The 2 mm aluminium top cover of a robot has an opening of 446 x 536 mm for a lifting deck, and across each short side only a 77 mm wide strip of sheet is left, which bends under a leaning hand (150 N) and has an edge that fingers can get under. Something has to stiffen that edge from below and close it off: the deck's skirt moves up and down 3 mm inside the opening, a gutter's rim lies 40 mm below the sheet, and stiffeners along the two long sides end flush with the opening's short edges. 400 are needed a year, indoors and out of sight.

A strip of flat sheet 77 mm wide has a second moment of only 77 × 2³ / 12 = 51 mm⁴. An aluminium angle of 25 x 25 x 2 mm has about 5,800, over a hundred times as much, and is stock material that only needs sawing.

One leg is bonded flat under the cover. The other hangs down along the opening's edge, so fingers meet a 25 mm wall and can't hook under the sheet. It keeps the full 3 mm from the skirt and ends 15 mm above the gutter.

With 150 N in the middle of a 446 mm span the angle sags by about 0.7 mm. I cut it 496 mm long, 25 mm more than the opening at each end, so that it runs past the ends of the side stiffeners and backs the cover's corners. Bonding leaves no screw heads on top.

The part in build123d (millimetres):

```python
"""End lip."""

from build123d import *

COVER_T = 2
LIP = 25  # angle round the deck's opening: it stiffens the cover, and keeps fingers from under it
SKIRT_W = 440
DECK_GAP = 3


def outline(corners, plane=Plane.XY):
    """A closed outline; a third number rounds that corner."""
    with BuildSketch() as sketch:
        Polygon(*[c[:2] for c in corners], align=None)
        for radius in sorted({c[2] for c in corners if len(c) > 2}):
            spots = [Vector(c[:2]) for c in corners if c[2:] == (radius,)]
            fillet([v for v in sketch.vertices() if any((Vector(v) - s).length < 1e-6 for s in spots)], radius)
    return plane * sketch.sketch


END_LIP_L = SKIRT_W + 2 * (DECK_GAP + LIP)
length = END_LIP_L

with BuildPart() as lip:
    extrude(outline([(0, 0), (LIP, 0), (LIP, COVER_T), (COVER_T, COVER_T), (COVER_T, LIP), (0, LIP)]), length / 2, both=True)

result = lip.part
```
